This is the visible cooking surface of a gas hob: it covers a 560 x 480 mm cut-out and a 575 x 495 mm tray flange, reaches the worktop 9 mm below its own rim, holds 0.3 litres of boil-over on either side, and is wiped daily. From the cut-out's centre, burner cups at (-139, -110), (±139, 118) and (139, -80) push up collars of 48, 36 and 27 mm, with two M4 screws each at radii of 28.5, 22.5 and 18 mm (at 135 and 315 degrees) and an 8 mm electrode collar 50.2, 39.2 or 28.2 mm behind; their flanges lie 5.7 mm above the rim's face at the first and 1.7 mm at the others. Two pan supports of 5 mm bar, 250 x 444 and 250 x 386 mm on centre lines, each bring down 200 N, four taps rise at x = 34.5 to 207, y = -200, and a control panel over them is held by six M4 screws; 50,000 are needed yearly.

Stainless 304, 0.8 mm thick, suits a wet surface that is wiped every day. It is sheared from brushed coil, drawn, trimmed and pierced.

The outline is 580 x 500 mm with a 9 mm skirt down to the worktop. Each support stands in a well 5.5 mm deep, whose edge runs 6 mm outside the bar's centre line. The smaller well holds about 0.45 litres with the support in it. Its walls lean 20 degrees and its foot has a 1.6 mm radius, two thicknesses, for drawing.

Conical seats rise 12 mm under the large burner and 8 mm under the others. Their tops stand 6.5 and 2.5 mm above the rim, so a spill runs off before it reaches a cup. Collar holes leave 0.7 mm all round. Each tap has a 41 mm window behind a dam 2.4 mm high.

The model, in CadQuery:

```python
"""Top."""

import math

import cadquery as cq


def run(rise, angle):
    """How far a wall that leans by this angle moves sideways."""
    return rise * math.tan(math.radians(angle))


SKIRT = 9
WELL = 5.5
WIDTH, DEPTH, CORNER = 580, 500, 12
TOP_T = 0.8
FOLD_R, WELL_R = 2.4, 1.6  # on the show face; the smaller one lies at the foot of a well's wall
WELL_GAP, WELL_LEAN = 6, 20  # from the frame's centre line to the well's edge; lean of the well's wall
SEAT_RUN = 11  # width of a burner seat's slope
SLANT = 30  # the panel's left end and the corner of the left support
KNOB_X, KNOB_Y, KNOB_PITCH = 34.5, -200, 57.5
TAP_XS = [KNOB_X + i * KNOB_PITCH for i in range(4)]
TAP_WINDOW = 41
WINDOW_Y = KNOB_Y - 3
DAM_D, DAM_H = 50, 2.4  # round each window, behind the panel's gasket
BUSHES = [(x, y) for x in (-6, (TAP_XS[1] + TAP_XS[2]) / 2, 250) for y in (-226, -186)]
M4_CLEAR = 4.5
RAPID = dict(crown=92, seat=135, rise=12, bore=44)
SEMI = dict(crown=70, seat=112, rise=8, bore=32)
AUX = dict(crown=48, seat=90, rise=8, bore=23)
BURNER_X, REAR_Y, RAPID_Y, AUX_Y = 139, 118, -110, -80
BURNERS = [(SEMI, -BURNER_X, REAR_Y), (RAPID, -BURNER_X, RAPID_Y), (AUX, BURNER_X, AUX_Y), (SEMI, BURNER_X, REAR_Y)]  # in the knobs' order
CUP_WALL = 2
CUP_EARS = (135, 315)
EAR_OUT = 6.5
EAR_CLEAR = 5
ELECTRODE_OUT = 4.2
ELECTRODE_HOLE = 9
FRAME_HALF, FRAME_Y = 125, 222
SHORT_FRAME_Y, FRAME_CUT = -164, 59  # far enough from the panel for the wall of the well
FRAME_R = 25
FRAME_TIGHT_R = 6
INNER, OUTER = BURNER_X - FRAME_HALF, BURNER_X + FRAME_HALF
LEFT_FRAME = [(-INNER, FRAME_Y, FRAME_TIGHT_R), (-OUTER, FRAME_Y, FRAME_R), (-OUTER, -FRAME_Y, FRAME_R),  # corners: x, y, radius
              (-INNER - run(FRAME_CUT, SLANT), -FRAME_Y, FRAME_TIGHT_R), (-INNER, FRAME_CUT - FRAME_Y, FRAME_TIGHT_R)]
RIGHT_FRAME = [(INNER, SHORT_FRAME_Y, FRAME_TIGHT_R), (OUTER, SHORT_FRAME_Y, FRAME_R), (OUTER, FRAME_Y, FRAME_R), (INNER, FRAME_Y, FRAME_TIGHT_R)]
TOP_SCREWS = [(x + (size["bore"] / 2 + EAR_OUT) * math.cos(math.radians(a)),
               y + (size["bore"] / 2 + EAR_OUT) * math.sin(math.radians(a)))
              for size, x, y in BURNERS for a in CUP_EARS]
ELECTRODES = [(x, y + size["crown"] / 2 + ELECTRODE_OUT) for size, x, y in BURNERS]

# places and diameter
TOP_HOLES = ([([(x, y)], size["bore"] + 2 * CUP_WALL + 1.4) for size, x, y in BURNERS]
             + [(TOP_SCREWS, EAR_CLEAR), (BUSHES, M4_CLEAR), (ELECTRODES, ELECTRODE_HOLE),
                ([(x, WINDOW_Y) for x in TAP_XS], TAP_WINDOW)])


def rounded(corners, grow=0, z=0):
    """Outline through corners (x, y, radius), grown all round."""
    outline = cq.Workplane("XY", origin=(0, 0, z))
    points = [cq.Vector(x, y, 0) for x, y, r in corners]
    for i, corner in enumerate(points):
        r = corners[i][2]
        back = (points[i - 1] - corner).normalized()
        ahead = (points[(i + 1) % len(points)] - corner).normalized()
        inward = (back + ahead).normalized()
        half = back.getAngle(ahead) / 2
        centre = corner + inward * (r / math.sin(half))
        start, end = [centre + (corner + side * (r / math.tan(half)) - centre) * ((r + grow) / r)
                      for side in (back, ahead)]
        middle = centre - inward * (r + grow)
        outline = outline.lineTo(start.x, start.y) if i else outline.moveTo(start.x, start.y)
        outline = outline.threePointArc((middle.x, middle.y), (end.x, end.y))
    return outline.close()


def top_form():
    """The solid under the top's show face; z = 0 on the rim."""
    form = cq.Workplane("XY").rect(WIDTH, DEPTH).extrude(-SKIRT).edges("|Z").fillet(CORNER)
    for frame in (LEFT_FRAME, RIGHT_FRAME):
        well = rounded(frame, WELL_GAP - run(WELL, WELL_LEAN), -WELL).extrude(WELL, taper=-WELL_LEAN)
        form = form.cut(well)
    form = form.edges().filter(lambda e: abs(e.Center().z + WELL) < 0.1).fillet(WELL_R)
    for size, x, y in BURNERS:
        seat = cq.Solid.makeCone(size["seat"] / 2, size["seat"] / 2 - SEAT_RUN, size["rise"], cq.Vector(x, y, -WELL))
        form = form.union(cq.Workplane(obj=seat))
    for x in TAP_XS:
        dam = cq.Solid.makeCone(DAM_D / 2, DAM_D / 2 - DAM_H, DAM_H, cq.Vector(x, WINDOW_Y, 0))
        form = form.union(cq.Workplane(obj=dam))
    return form.edges().filter(lambda e: e.IsClosed() or abs(e.Center().z) < 0.1).fillet(FOLD_R)


top = top_form().faces("<Z").shell(-TOP_T)
for places, d in TOP_HOLES:
    top = top.cut(cq.Workplane("XY").pushPoints(places).circle(d / 2).extrude(60, both=True))

result = top
```
